Design the nut-side jaw of an outdoor cable connector closed by one M8 bolt; 300,000 a year, −45 to +55 °C, insulating. Depths run from the plane of the rubber pads' faces, other positions from the bolt axis.
- Seal: web at 6 deep; two feet, 41.4 × 8 mm, centred 10.5 either side, standing at 13 deep, each with a 0.85 bead.
- Two 2 mm blades in the feet's mid-planes, from 18 (tap side) to 19.5 (main side), backs at 16.5. Together they push with 10 kN.
- Cables at 14 either side, up to 11 and 14 across.
- Nut: 16 across flats, 8 high, pulled toward the pads; it may not turn or drop. Fully open, the bolt's tip is 31.7 deep and needs 5 of thread.
- Opposite jaw: ends at 17, with 1.6 wide guide pips out to 19.2, their backs 7 behind its pads. It tilts 15°; stop it at 17.8 between pads.
- Cap tether: foldable neck, 5.8 × 2.4, 3.2 long.

Ten kilonewtons run from the nut to the blades, so the body is glass-filled PA6, injection moulded and opening along the bolt. The blades stand in slots 3.5 mm deep with 0.05 mm of play a side at the bottom. Cored cells leave a rib about 4.4 mm wide behind each. The seal's feet get 0.25 mm of play, which their beads fill.

The nut's seat lies 26.5 mm deep, so the bolt keeps 5.2 mm of thread when fully open. The pocket is 16.2 mm across flats, and three 5 mm tabs are folded hot over the nut.

A slotted tongue at each end guides the other jaw. The slot ends 24.8 mm beyond the pads' plane: 17.8 of opening plus 7 to the pip's back. It widens from 3.6 to 5.2 mm toward the root for the tilt. It is open at the root, with nothing behind it, so the nut-side half of the mould forms it and no slides are needed. The tether's neck folds through a 2.2 mm slit into a 3 mm thick lug on the tap side.

The part in build123d (millimetres):

```python
"""Lower body."""

from math import radians, sqrt, tan
from build123d import *

DRAFT = 0.6
FACE = 6  # the bodies' jaw faces
HALF_LENGTH = 17
GROOVE_Y = 14
GROOVES = [(-GROOVE_Y, 10.5), (GROOVE_Y, 11)]  # tap, main: y and radius
FLOOR, BLADE_BACK = 13, 16.5  # the seals stand on the floor, the blades in slots below it
PAD_Z0 = 6.5
PAD_Z1 = 14.5
FOOT_HALF, FOOT_PLAY = 20.7, 0.25
FOOT = [(x, -FOOT_HALF, FOOT_HALF, PAD_Z0, PAD_Z1) for x in (FACE, FLOOR)]
BLADE_PLAY, SLOT_LEAD = 0.05, 0.3  # a side
CORING_R = 0.45  # three cored cells on each side leave a braced rib 4.5 wide behind each blade
EDGE_R = 0.6
BOLT_HOLE = 8.4
LOWER_HALF, RIM, TIER_HALF, SHOULDER, SHOULDER_HALF = 24.5, 14, 22, 27.5, 16.5
BOSS_END, BOSS_AF, BOSS_FLARE = 35.5, 20, 0.5
LEDGE = (RIM, 18, 25, 15.2, 18), (SHOULDER, 14, 25, 12.4, 18)
RIBS, RIB_PITCH = 6, 2.9
SIDE_GROOVE = (RIM + 1.5, 20, 23, -0.8, 0.8), (25, 17.6, 23, -1, 1)  # stops short of the rim, for the seal pocket's wall
BACK_SLOT = (26, 12.8, 15.3, -0.8, 0.8), (SHOULDER, 12.7, 15.4, -0.9, 0.9)
TONGUE_W, TONGUE_TIP, TONGUE_TOP, TONGUE_PLAY = 9.5, -28.5, 20, 0.25
SLOT_W, SLOT_ROOT_W, SLOT_END = 3.6, 5.2, -24.8
LUG_L, LUG_W, LUG_H, LUG_SLIT = 3, 12, 3.8, 2.2
LUG_RELIEF = (FACE + LUG_L, -26, -22.5, -6.8, 6.8), (RIM, -26, -TIER_HALF, -7, 7)
LOWER_CORING = (FACE, 7.3, 21, -4.5, 4.5), (22, 7.6, 15.5, -4.2, 4.2)
LOWER_CELLS = [((FLOOR, -5.3, 5.3, 6.7, 8.3), (23, -5.1, 5.1, 6.85, 8.2)), ((FLOOR, 6.7, 18.5, 6.7, 8.3), (23, 6.9, 15, 6.85, 8.2)),
               ((FLOOR, -5.3, 5.3, 12.7, 14.2), (20, -5.1, 5.1, 12.8, 13.8)), ((FLOOR, 6.7, 16, 12.7, 14.2), (20, 6.9, 14, 12.8, 13.8))]
NUT_PLAY, STAKES, STAKE_W, STAKE_T = 0.2, 3, 5, 1  # tabs are folded hot over the nut
NUT_AF = 16
NUT_H = 8
NUT_SEAT = BOSS_END - STAKE_T - NUT_H
BLADE_T, BLADE_BRIDGE = 2, 6  # four bridges of 2 x 10.5 carry 1.8 A/mm2
BLADE_Z = (PAD_Z0 + PAD_Z1) / 2
TEETH = [[(6.1, 0), (2.6, 1.1), (BLADE_BRIDGE, 4)],
         [(7.3, 0), (3.6, 1.1), (6.8, 2.5), (3.45, 3.4), (BLADE_BRIDGE, 5.5)]]
BLADE_ENDS = -GROOVE_Y - TEETH[0][-1][1], GROOVE_Y + TEETH[1][-1][1]  # unequal: seal and blades seat only one way round
STRAP_T = 2.4
ANCHOR_NECK_W = 5.8


def lean(depth):
    return depth * tan(radians(DRAFT))


def taper(ends, grown=(0, 0), radius=0):
    with BuildPart() as block:
        ConvexPolyhedron([(x, y, z) for (x, y0, y1, z0, z1), g in zip(ends, grown) for y in (y0 - g, y1 + g) for z in (z0 - g, z1 + g)])
        if radius:
            fillet(block.edges().group_by(Axis.X)[1], radius)
    return block.part


def both(shape):
    """The shape and its copy half a turn round the bolt."""
    return [shape, shape.rotate(Axis.X, 180)]


def corners(shape):
    return both(shape) + both(shape.mirror(Plane.XZ))


def jaw_room(coring, cells):
    """Cable grooves, seal pockets, blade slots and coring of a body."""
    floor, throat, back = [(x, *BLADE_ENDS, BLADE_Z - BLADE_T / 2, BLADE_Z + BLADE_T / 2) for x in (FLOOR, FLOOR + SLOT_LEAD, BLADE_BACK)]
    with BuildPart() as room:
        add([taper(cell, radius=CORING_R) for cell in cells])
        mirror(about=Plane.XZ)
        add(taper(FOOT, (FOOT_PLAY + lean(FLOOR - FACE), FOOT_PLAY), CORING_R))
        add(taper((floor, back), (BLADE_PLAY + lean(BLADE_BACK - FLOOR), BLADE_PLAY)))
        add(taper((floor, throat), (SLOT_LEAD, 0)))
        mirror(about=Plane.XY)
        add(both(taper(coring, radius=CORING_R)))
        with BuildSketch():  # the grooves end short of the tongues
            for y, r in GROOVES:
                with Locations((0, y)):
                    Circle(r)
        extrude(amount=HALF_LENGTH + TONGUE_PLAY / 2, both=True)
    return room.part


def lower_outside():
    rim_y, rim_z = LOWER_HALF - lean(RIM - FACE), HALF_LENGTH - lean(RIM - FACE)
    shoulder_z = rim_z + (BOSS_AF / 2 - rim_z) * (SHOULDER - RIM) / (BOSS_END - RIM)
    under = HALF_LENGTH + TONGUE_PLAY
    with BuildPart() as tongue:
        with BuildSketch(Plane.XZ):
            Polygon((TONGUE_TIP, under + lean(FACE - TONGUE_TIP)), (FACE, under), (FACE, rim_z - 1), (RIM, rim_z - 1),
                    (RIM, rim_z), (FACE, TONGUE_TOP), (TONGUE_TIP, TONGUE_TOP), align=None)
        extrude(amount=TONGUE_W, both=True)
        with BuildSketch() as rails:
            SlotOverall(-2 * TONGUE_TIP, TONGUE_W)
            Polygon((SLOT_END, -SLOT_W / 2), (RIM, -SLOT_ROOT_W / 2), (RIM, SLOT_ROOT_W / 2), (SLOT_END, SLOT_W / 2), align=None, mode=Mode.SUBTRACT)
            fillet(rails.vertices().sort_by_distance((SLOT_END, 0))[:2], TONGUE_PLAY)
        extrude(amount=TONGUE_TOP, mode=Mode.INTERSECT)
    with BuildPart() as body:
        with BuildSketch() as plan:
            Polygon((FACE, 0), (SHOULDER, 0), (SHOULDER, SHOULDER_HALF), (RIM, TIER_HALF), (RIM, rim_y), (FACE, LOWER_HALF), align=None)
            fillet([plan.vertices().sort_by_distance(p)[0] for p in ((RIM, rim_y), (SHOULDER, SHOULDER_HALF))], EDGE_R)
            mirror(about=Plane.XZ)
        extrude(amount=HALF_LENGTH + 1, both=True)
        with BuildSketch(Plane.XZ):
            Polygon((FACE, 0), (BOSS_END, 0), (BOSS_END, BOSS_AF / 2), (RIM, rim_z), (FACE, HALF_LENGTH), align=None)
            mirror(about=Plane.XZ)
        extrude(amount=LOWER_HALF + 1, both=True, mode=Mode.INTERSECT)
        fillet([e for e in body.edges() if abs(e.center().Y) > rim_y and abs(e.center().Z) > rim_z], EDGE_R / 1.5)
        for x, flare, z in (SHOULDER, BOSS_FLARE, shoulder_z), (BOSS_END, 0, BOSS_AF / 2):  # nut boss
            corner, flat = BOSS_AF / sqrt(3) + flare, BOSS_AF / sqrt(12) + flare
            with BuildSketch(Plane.YZ.offset(x)):
                Polygon((corner, 0), (flat, z), (-flat, z), (-corner, 0), (-flat, -z), (flat, -z), align=None)
        loft(ruled=True)
        add(corners(taper(LEDGE)) + [taper(LUG_RELIEF)], mode=Mode.SUBTRACT)
        grooves = both(taper(SIDE_GROOVE)) + both(taper(BACK_SLOT))
        with Locations([(0, 0, (i - (RIBS - 1) / 2) * RIB_PITCH) for i in range(RIBS)]):
            add(grooves, mode=Mode.SUBTRACT)
        add(both(tongue.part))
        with BuildSketch(Plane.YZ.offset(FACE)):  # slit lug for the tether
            with Locations((-LOWER_HALF + 1, 0)):
                RectangleRounded(LUG_H + 1, LUG_W, EDGE_R, align=(Align.MAX, Align.CENTER))
            with Locations((-LOWER_HALF, 0)):
                Rectangle(STRAP_T, ANCHOR_NECK_W, align=(Align.MAX, Align.CENTER), mode=Mode.SUBTRACT)
                Rectangle(LUG_H, LUG_SLIT, align=(Align.MAX, Align.CENTER), mode=Mode.SUBTRACT)
        extrude(amount=LUG_L)
        with BuildSketch(Plane.YZ.offset(NUT_SEAT)):
            pocket = RegularPolygon((NUT_AF + NUT_PLAY) / 2, 6, major_radius=False)
            fillet(pocket.vertices(), CORING_R)
        extrude(amount=BOSS_END - NUT_SEAT, taper=-DRAFT, mode=Mode.SUBTRACT)
    return body.part


def lower_moulding():
    with BuildPart() as body:
        add(lower_outside())
        add(jaw_room(LOWER_CORING, LOWER_CELLS), mode=Mode.SUBTRACT)
        with BuildSketch(Plane.YZ.offset(FACE)):
            Circle(BOLT_HOLE / 2 + lean(NUT_SEAT - FACE))
        extrude(amount=NUT_SEAT - FACE, taper=DRAFT, mode=Mode.SUBTRACT)
    return body.part


with BuildPart() as body:
    add(lower_moulding())
    with BuildSketch(Plane.YZ.offset(BOSS_END)), PolarLocations(NUT_AF / 2, STAKES, start_angle=90):
        Rectangle(2 * STAKE_T, STAKE_W)
    extrude(amount=-STAKE_T)

result = body.part
```
